- What it does: keeps a transformer coil pressed down while the coil grows with heat and settles with age. Each coil has one at the front and one at the rear.
- It sits between an insulating block on the coil and the steel clamp above. Heights are from the block's top and distances from the core leg's middle.
- The block is 15 mm wide and runs from 62 to 126 mm outward.
- The clamp's underside is 10 mm up once the frame is drawn down to its gauged nuts. It is flat from 67 to 102 mm outward.
- Wanted force: about 0.9 kN each when cold.
- When hot, the windings outgrow the frame's steel rods by an estimated 0.7 mm.
- It lies above windings with 220 °C class insulation, is baked with the varnish, and must last for years under load.
- 4,800 are needed a year.

The gap changes by 0.7 mm with every heating, and a rigid packer would come loose as the coil settles. The pad is therefore an elastic block. Silicone of about 70 Shore A keeps its spring in heat that hardens ordinary rubber. The shape is a plain rectangle, so it is cut from 12 mm strip with a steel-rule die and glued to the block.

- **Thickness 12 mm.** In the 10 mm gap it is squeezed by 2 mm, or 17%. Heat raises that to 2.7 mm, or 23%. If the coil settles by 1 mm, half the cold squeeze is still there.
- **Footprint 15 x 35 mm.** It uses the block's full width and the whole flat of the clamp, and stays off the clamp's fold. The pressure is 900 / (15 x 35) = 1.7 MPa.

The force at 2 mm of squeeze, and how much of it remains after long heating, are to be tested.

The part in build123d (millimetres):

```python
"""Coil pad. Squeezed between a top block and the clamp, it keeps the coil pressed as that grows and settles.

Drawn unsqueezed, with its underside on z = 0; y runs outward from the pad's own middle, which lies 84.5 from the core leg's middle.
"""

from build123d import *

FRAME_T, FRAME_R = 5, 5
CLAMP_FLANGE = 45
BLOCK_T = 15
COIL_PAD_L, COIL_PAD_T, COIL_PAD_R = CLAMP_FLANGE - FRAME_T - FRAME_R, 12, 1  # silicone, 70 Shore A, under the flat of a top clamp's flange

with BuildPart() as pad:
    with BuildSketch():
        RectangleRounded(BLOCK_T, COIL_PAD_L, COIL_PAD_R)
    extrude(amount=COIL_PAD_T)

result = pad.part
```
